A ball screw raises a crawler's camera. All its thrust, in both directions, goes into the housing through this part, which stands across the screw between two thrust bearings. Datum: the screw's axis.

- Screw: 6 mm, passing through.
- Bearing seats: 6.2 × 12 mm rings, one on each side, which need flat and parallel faces.
- Housing lane: 12.2 mm wide, floor 6.2 mm below the axis, roof 6.6 mm above.
- Floor and roof each have a round-ended slot across the lane, 10.4 mm long, 2.82 mm wide and 1.4 mm deep. The floor is stainless steel, the roof aluminium.
- Thrust: 985 N in normal lifting, 1.85 kN when the overload clutch slips.
- The roof is lowered on last.

The slots are the only hold along the screw, so the plate gets a tenon at top and bottom, each 7 mm wide. Half the overload on 7 × 1.3 mm is about 100 MPa, which the aluminium roof can bear.

The plate itself works harder. Beside the 6.2 mm hole only 5.8 mm of width is left. Taking the bearing's push as a ring of 9 mm, bending there is about 290 MPa in normal lifting and 550 at the overload. Stainless 304 would yield, so I take 420 and harden it.

The outline is cut on the laser. After hardening, both faces are ground to 2.7 mm, which gives the bearings true seats and leaves 0.06 mm a side in the slots. Tenon ends and top edge stay 0.1 mm clear, so the roof closes on its own joint and not on this plate.

The model, in build123d:

```python
"""Thrust plate. Stands between the screw's two thrust bearings, with a tenon in the lane's floor and one in its roof.
Drawn with the screw's axis on z, and y up. WORM_WHEEL.Z is the screw's height, on the same scale as LANE_FLOOR and LANE_ROOF."""

from build123d import *

WORM_WHEEL = Vector(-53.5, -8.7, -13.8)
LANE_HALF = 6.1
LANE_FLOOR = -20
LANE_ROOF = -7.2
THRUST_T = 2.7
THRUST_TENON = 1.4
WAYS = {"+X": (1, 0, 0), "-X": (-1, 0, 0), "+Y": (0, 1, 0), "-Y": (0, -1, 0), "+Z": (0, 0, 1), "-Z": (0, 0, -1)}
DOWN = (Align.CENTER, Align.CENTER, Align.MAX)
CUT = Mode.SUBTRACT


def mirrored(half):
    """A whole outline from its half at positive u."""
    return half + [(-u, *rest) for u, *rest in reversed(half)]


def outline(corners, plane=Plane.XY):
    """A closed sketch through corners (u, v); a third number rounds that corner."""
    with BuildSketch(plane) as sketch:
        Polygon(*[c[:2] for c in corners], align=None)
        for u, v, radius in (c for c in corners if len(c) > 2):
            fillet(sketch.vertices().sort_by_distance((u, v, 0))[0], radius)
    return sketch.sketch


def mouths(face, points):
    """Places for holes in a face that looks that way."""
    return Locations(*[Plane(p, z_dir=WAYS[face]).location for p in points])


def hole(d, depth, lead=0):
    Cylinder(d / 2, depth, align=DOWN, mode=CUT)
    if lead:
        Cone(d / 2, d / 2 + lead, lead, align=DOWN, mode=CUT)


thickness = THRUST_T

floor, roof, half = LANE_FLOOR - WORM_WHEEL.Z, LANE_ROOF - WORM_WHEEL.Z - 0.1, LANE_HALF - 0.1
with BuildPart() as plate:
    extrude(outline(mirrored([(3.5, floor + 0.1 - THRUST_TENON), (3.5, floor), (half, floor), (half, roof), (3.5, roof), (3.5, roof + THRUST_TENON)])), thickness)
    with mouths("+Z", [(0, 0, thickness)]):
        hole(6.2, thickness)

result = plate.part
```
